A tilting camera hangs under a drone's flat belly and must come off without tools. You design the piece between them; 60,000 a year.

Origin: the craft's centre at the shell seam, y aft, z up. The belly is at z -17.5. Four hooks hang from it at y -12 to -8 and y 26 to 30. Their walls are at |x| 11.2, and their lips reach in to |x| 9.7 with upper faces at z -18.9. They open aft. A pocket in the belly, 6.6 mm wide, runs from y 27.9 to 31.4.

The camera turns 90° about an x axis at y 12, z -31.5. Its case is 23.2 mm wide and sweeps 11.2 mm above that axis. On the right (-x) a 6.6 mm hollow trunnion ends at x -13.7. On the left a 6 mm servo hub passes out to an arm whose inner face is at x 17. The arm takes a 1.4 mm screw 8.5 mm above the axis. The servo stalls at 60 mN m. The camera weighs under 15 g.

The bracket slides forward into the hooks and needs a springy latch, so it is ABS, injection moulded, with two slides for the ears' outer faces and holes.

The plate is 1.2 mm thick in the hooks' 1.4 mm gap. It is notched ahead of its rear corners, so the rear hooks pass as it is offered up. The corners that enter the hooks are chamfered.

The latch is 9 mm wide and 1.6 mm thick. Its barb rises 1 mm into the belly's pocket. Ducking that far over 13.9 mm strains it by 1.5 x 1.6 x 1 / 13.9² = 1.2%, which ABS takes. The tip steps down by 1.5 mm, away from the belly, for a fingernail.

Two ears, 1.6 mm thick, carry the camera. They widen upward onto a 1.8 mm yoke, which leaves 0.9 mm over the turning case. The left ear has two bosses that reach x 17: one round the servo hub, one for the arm's screw. At stall that screw takes 60 / 8.5 = 7 N.

CAD program (FreeCAD, mm):

```python
"""Camera bracket."""

import math
import FreeCAD as App
import Part
from FreeCAD import Vector

GAP = 0.1  # between mouldings that lie against each other
BELLY = -17.5  # flat underside
SMALL_PILOT = 1.1
PIVOT = (0, 12, -31.5)
HOOK_X, HOOK_LIP, HOOK_L, HOOKS = 11.2, 1.5, 4, (-12, 26)  # four hooks under the belly take the bracket
LEAD_IN, NOTCH_ROOM = (1.2, 0.5), 0.8  # length and height of the chamfers on hooks and bracket; room beside the rear hooks as the bracket is offered up
BRACKET_T, LATCH_Y, LATCH_W, LATCH_T, LATCH_ROOT, LATCH_TIP, LATCH_NAIL = 1.2, 31.3, 9, 1.6, 17.4, 35, 1.5
LATCH_BARB = (6, 3.2, 1)  # width, length, depth in the belly
BRACKET_TOP = BELLY - GAP
BRACKET_FOOT = BRACKET_TOP - BRACKET_T
EARS, EAR_T, EAR_W, HORN_FACE = (-11.9, 14), 1.6, 9.6, 17  # the ears' inner faces; seat of the horn's arm
EAR_ROOT, YOKE_T = (-2, 17.2), 1.8  # the ears widen to this, on a thicker yoke
TRUNNION_D = 6.6
HORN_D = 6
HORN_ARM = 8.5


def block(x0, x1, y0, y1, z0, z1):
    return Part.makeBox(x1 - x0, y1 - y0, z1 - z0, Vector(x0, y0, z0))


def rod(start, way, d, length):
    return Part.makeCylinder(d / 2, length, Vector(*start), Vector(*way))


def both(shape):
    return [shape, shape.mirror(Vector(0, 0, 0), Vector(1, 0, 0))]


def prism(corners, way):
    points = [Vector(*c) for c in corners]
    return Part.Face(Part.makePolygon(points + points[:1])).extrude(Vector(*way))


def ear(face, way):
    """An ear of the bracket, from its inner face outward; that face leans for the draft."""
    _, y, z = PIVOT
    x, r = face - way * 0.3, EAR_W / 2
    arc = Part.Arc(Vector(x, y - r, z), Vector(x, y, z - r), Vector(x, y + r, z)).toShape()
    sides = Part.makePolygon([Vector(x, u, v) for u, v in (
        (y + r, z), (EAR_ROOT[1], BRACKET_TOP), (EAR_ROOT[0], BRACKET_TOP), (EAR_ROOT[0] + 0.1, BRACKET_TOP - YOKE_T), (y - r, z))])
    body = Part.Face(Part.Wire([arc] + sides.Edges)).extrude(Vector(way * (EAR_T + 0.3), 0, 0))
    lean = way * math.tan(math.radians(0.7))
    low, high, side = z - EAR_W, BRACKET_TOP + 1, EAR_ROOT[0] - 1
    waste = prism([(face - way, side, low), (face - (low - z) * lean, side, low),
                   (face - (high - z) * lean, side, high), (face - way, side, high)],
                  (0, EAR_ROOT[1] - EAR_ROOT[0] + 2, 0))
    return body.cut(waste)


_, y, z = PIVOT
edge, notch, end, (run, drop) = HOOK_X - 0.15, HOOK_X - HOOK_LIP - NOTCH_ROOM, HOOKS[1] + HOOK_L, LEAD_IN
bracket = block(-edge, edge, HOOKS[0] + GAP, end, BRACKET_FOOT, BRACKET_TOP)
bracket = bracket.fuse([
    ear(EARS[0], -1), ear(EARS[1], 1), block(-notch, notch, y, end, BRACKET_TOP - LATCH_T, BRACKET_TOP),
    block(EARS[0] - 0.5, EARS[1] + 0.5, EAR_ROOT[0] + 0.4, EAR_ROOT[1] - 0.4, BRACKET_TOP - YOKE_T, BRACKET_TOP)]).removeSplitter()
step = [(LATCH_ROOT, 0), (LATCH_Y + 0.3, 0), (LATCH_Y + 2.3, -LATCH_NAIL), (LATCH_TIP, -LATCH_NAIL)]  # the latch's tip stands off the belly for a fingernail
latch = prism([(-LATCH_W / 2, u, BRACKET_TOP + v) for u, v in step]
              + [(-LATCH_W / 2, u, BRACKET_TOP - LATCH_T + v) for u, v in step[::-1]], (LATCH_W, 0, 0))
bracket = bracket.fuse(latch).removeSplitter()
bracket = bracket.cut([
    *both(block(notch, edge, LATCH_ROOT + 0.2, HOOKS[1], BRACKET_FOOT, BRACKET_TOP)),  # the rear hooks pass here
    *both(block(LATCH_W / 2, LATCH_W / 2 + 1.2, LATCH_ROOT, LATCH_TIP, BRACKET_TOP - LATCH_T, BRACKET_TOP))])
for front in (HOOKS[0] + GAP, HOOKS[1]):  # the four corners that enter the hooks are chamfered underneath and at the side
    bracket = bracket.cut(both(prism(
        [(notch, front, BRACKET_FOOT), (notch, front + run, BRACKET_FOOT), (notch, front, BRACKET_FOOT + drop)], (edge - notch, 0, 0))))
    bracket = bracket.cut(both(prism(
        [(edge - NOTCH_ROOM, front, BRACKET_FOOT), (edge, front, BRACKET_FOOT), (edge, front + run, BRACKET_FOOT)], (0, 0, BRACKET_T))))
width, length, depth = LATCH_BARB
barb = prism([(-width / 2, LATCH_Y - length, BRACKET_TOP), (-width / 2, LATCH_Y, BRACKET_TOP),
              (-width / 2, LATCH_Y, BELLY + depth), (-width / 2, LATCH_Y - 0.8, BELLY + depth)], (width, 0, 0))
outer = EARS[1] + EAR_T
bracket = bracket.fuse([
    barb,
    rod((outer, y, z), (1, 0, 0), HORN_D + 2.6, HORN_FACE - outer),
    rod((outer, y, z + HORN_ARM), (1, 0, 0), 3.4, HORN_FACE - outer)]).removeSplitter()
bracket = bracket.cut([
    rod((0, y, z), (-1, 0, 0), TRUNNION_D + 0.25, 20),
    rod((0, y, z), (1, 0, 0), HORN_D + 0.2, 20),
    rod((12, y, z + HORN_ARM), (1, 0, 0), SMALL_PILOT, 8)])

result = bracket.removeSplitter()
Part.show(result)
```
